600 a year are needed of the gear that ends a robot wrist's innermost drive line. It meets an equal gear, 16 teeth of module 2, at 90°, and turns at up to 5,000 rpm with 4 N m at peak. Distances count from the point where the axes cross. A surrounding tube begins at 19.5 mm and holds a 13 × 19 × 3 lip seal at its mouth, then two 10 × 19 × 5 bearings from 24 to 34 mm. At 34 mm a heat-treated steel drive tube begins, 12.8 mm outside for its first 2 mm and 15 mm after that, bored 9.98 for 17 mm and 8.5 for the next 8 mm; it has to turn this gear and hold it lengthwise. Grease lies on the tooth side. Teeth can only be cut on a milling machine.

The bearings allow a shaft of only 10 mm, so gear and shaft are one piece, turned from 16MnCr5.

The 16 straight teeth are milled and 7.3 wide. At their mean radius of 13.4 mm the peak torque gives 300 N, or about 75 N/mm² at the root. Case-hardening is for wear.

Behind them a neck of 13 carries the seal. It ends at 24 mm in a 20° cone, over which the lip slides on unharmed. The ground journal of 10 runs on to 50 mm, through both bearings and into the drive tube, which centres it.

The tube's wall is only 2.5 mm, too little for a comfortable keyway. A knurled tail, 8.58 across and 8 long, bites into the 8.5 bore instead and carries the torque. Once pressed on, the tube's nose shuts the bearings' inner rings in against the neck.

The part in CadQuery (millimetres):

```python
"""Bevel pinion."""

import math
import cadquery as cq

PRESS = 0.02
FIT_J5 = 0.002
SEAL_LEAD = 1.5
MODULE = 2
SMALL_TEETH = 16
BACKLASH = 0.12
PINION_SEAL = (13, 19, 3)
PINION_SEAT, PINION_TAIL = (24, 34), (8.5, 50, 58)  # the stations of the two 6800; diameter and stations of the knurl


def on_cone(teeth, height, share=1.0):
    """Radius and station of a point that lies so high above a mitre gear's pitch cone, at that share of the cone's length."""
    r = MODULE * teeth / 2
    return share * (r + height / math.sqrt(2)), share * (r - height / math.sqrt(2))


def gap_flank(teeth):
    """Half width and height of a tooth gap on the back cone: the 20 degree involute of the equivalent spur gear."""
    pitch, angle = MODULE * teeth / math.sqrt(2), math.radians(20)
    flank = []
    for height in (-1.2, -0.65, -0.3, 0.1, 0.55, 1.1):
        r = pitch + height * MODULE
        roll = math.acos(min(pitch * math.cos(angle) / r, 1))
        half = (math.pi * MODULE / 2 + BACKLASH) / (2 * pitch) - math.tan(angle) + angle + math.tan(roll) - roll
        flank.append((r * math.sin(half), r * math.cos(half) - pitch))
    return flank


def toe_share(teeth, front):
    """Where the teeth begin, as a share of the cone's length; front is the station of the dished face."""
    return front / on_cone(teeth, -1.7 * MODULE)[1]


SMALL_FRONT = 12.5
teeth = SMALL_TEETH
lead = 0.3

# The teeth take a third of the cone's length, which is 7.3 here.
share = toe_share(teeth, SMALL_FRONT)
toe = on_cone(teeth, MODULE, share)
heel = on_cone(teeth, MODULE)
back = on_cone(teeth, -1.7 * MODULE)
dish = on_cone(teeth, -1.7 * MODULE, share)

seal_r, seat_r, tail_r = PINION_SEAL[0] / 2, (10 + FIT_J5) / 2, (PINION_TAIL[0] + 4 * PRESS) / 2
shoulder, (_, tail, end) = PINION_SEAT[0], PINION_TAIL
# a cone of 20 degrees, over which a seal's lip slides
ease = round(2 * SEAL_LEAD * math.tan(math.radians(20)), 1) / 2

profile = [
    toe,
    heel,
    back,
    (seal_r, back[1]),
    (seal_r, shoulder - SEAL_LEAD),
    (seal_r - ease, shoulder),
    (seat_r, shoulder),
    (seat_r, tail - lead),
    (seat_r - lead, tail),
    (tail_r, tail),
    (tail_r, end - lead),
    (tail_r - lead, end),
    (0, end),
    (0, SMALL_FRONT),
    (dish[0] - 0.3, SMALL_FRONT),
    (toe[0] - 0.3, toe[1]),
]
blank = cq.Workplane("XZ").polyline(profile).close().revolve(360, (0, 0, 0), (0, 1, 0))

flank = gap_flank(teeth)
section = [(-w, h) for w, h in reversed(flank)] + flank
wires = []
for s in (0.55, 1.05):
    points = []
    for w, h in section:
        r, z = on_cone(teeth, h, s)
        points.append(cq.Vector(r, w * s, z))
    wires.append(cq.Wire.makePolygon(points, close=True))
gap = cq.Solid.makeLoft(wires, True)
gaps = cq.Workplane("XY").polarArray(0, 0, 360, teeth).eachpoint(lambda loc: gap.moved(loc), True)

result = blank.cut(gaps)
```
